Old people switch a video-call robot off with a small slide switch behind its rear wall. They need something to push that they can feel. The datum is the wall's inner face, positive outward.

- Wall: 2.2 mm thick, with a slot 6.8 mm wide and 6.2 mm high. The slot's inner edges flare to about 7.7 x 7.1 mm.
- Switch lever: 2 mm along its travel, 1.5 mm high, from -2.05 (the switch's face) to +1.95. It is centred in the slot's height and moves 1 mm each way from the slot's middle.
- Switch's circuit board: its edge lies at -1.7 mm, from 2.2 to 3.8 mm below the slot's middle.
- The knob should stand at least 6 mm out of the wall.
- It must not come out through the slot, and must hide the lever at both ends of travel.
- It goes onto the lever before the wall is closed over it from outside.
- 10,000 a year, room conditions.

A knob that only gripped the lever could be pulled off, so this one has a 12 x 8 x 1.2 mm flange that stays behind the wall. At either end of travel the flange still covers the flared slot. It lies 0.2 mm behind the wall, 0.3 mm clear of the circuit board's edge and 0.65 mm clear of the switch.

The fin is 3.6 x 5 mm at its tip and stands 7 mm out. With 2 degrees of draft it is about 4.3 mm wide at the root; with 2 mm of travel that takes 6.3 of the slot's 6.8 mm. The socket is 0.06 mm wider and higher than the lever, so the knob slides on by hand, and a 0.3 mm chamfer leads it in.

ABS is injection moulded, parted at the flange. A thin core runs on from the socket into the fin, so the fin is not solid, and stops 2.2 mm short of the tip. The fin's edges are rounded to 0.6 mm for the fingers.

The part in FreeCAD (millimetres):

```python
"""Switch knob. z points out through the wall, from the flange's outer face, which lies 0.2 mm behind the wall's inner face; x lies along the travel.

The speaker cone, and the lines on a body, base and table, belong to other parts of the robot and don't shape the knob.
"""

import math
import FreeCAD as App
import Part
from FreeCAD import Vector

WALL = 2.2
LEAST_DRAFT = 0.75  # flat seats and pilot holes
PLAY = 0.15  # round a located moulding
BAY_Y = 49.7
SWITCH_Y = 43.2
SWITCH_H = 4.5
LEVER_X, LEVER_Y, LEVER_L = 2, 1.5, 4
KNOB_W, KNOB_H, KNOB_PROUD, KNOB_DRAFT, KNOB_FLANGE, KNOB_PLAY, KNOB_SLIP = 3.6, 5, 7, 2, (12, 8, 1.2), 0.2, 0.06  # its flange is trapped behind the wall


def tan(degrees):
    return math.tan(math.radians(degrees))


def make_pilot(d, depth):
    """A cored round hole. Its mouth lies at z = 0, and it narrows toward -z."""
    return Part.makeCone(d / 2, d / 2 - depth * tan(LEAST_DRAFT), depth, Vector(0, 0, 0), Vector(0, 0, -1))


def make_rib(w, h, length, draft):
    """A drafted rib. Its tip, w by h, lies at z = 0, and it grows toward -z."""
    grow = length * tan(draft)
    wedge = Part.makeWedge(
        -w / 2 - grow, -length, -h / 2 - grow, -h / 2, -w / 2,
        w / 2 + grow, 0, h / 2 + grow, h / 2, w / 2,
    )
    return wedge.rotated(Vector(0, 0, 0), Vector(1, 0, 0), 90)


length, deep = KNOB_PLAY + WALL + KNOB_PROUD, SWITCH_Y + SWITCH_H / 2 + LEVER_L + 2 * PLAY - (BAY_Y - WALL - KNOB_PLAY)

knob = make_rib(KNOB_W, KNOB_H, length, KNOB_DRAFT).translated(Vector(0, 0, length))
knob = knob.makeFillet(0.6, [e for e in knob.Edges if e.CenterOfMass.z > 1])

flange_x, flange_y, flange_z = KNOB_FLANGE
flange = Part.makeBox(flange_x, flange_y, flange_z, Vector(-flange_x / 2, -flange_y / 2, -flange_z))
flange = flange.makeFillet(1, [e for e in flange.Edges if e.BoundBox.ZLength > flange_z / 2])
knob = knob.fuse(flange).removeSplitter()

# slides on the switch's lever
slot_x, slot_y = LEVER_X + KNOB_SLIP, LEVER_Y + KNOB_SLIP
knob = knob.cut(Part.makeBox(slot_x, slot_y, length, Vector(-slot_x / 2, -slot_y / 2, deep - length)))
mouth = [
    e for e in knob.Edges
    if e.CenterOfMass.z < -flange_z + 0.01
    and abs(e.CenterOfMass.x) < slot_x
    and abs(e.CenterOfMass.y) < slot_y
]
knob = knob.makeChamfer(0.3, mouth)

# cores the fin
pilot = make_pilot(LEVER_Y - 0.1, length - deep - WALL)
pilot = pilot.rotated(Vector(0, 0, 0), Vector(1, 0, 0), 180).translated(Vector(0, 0, deep))
knob = knob.cut(pilot)

result = knob
Part.show(result)
```
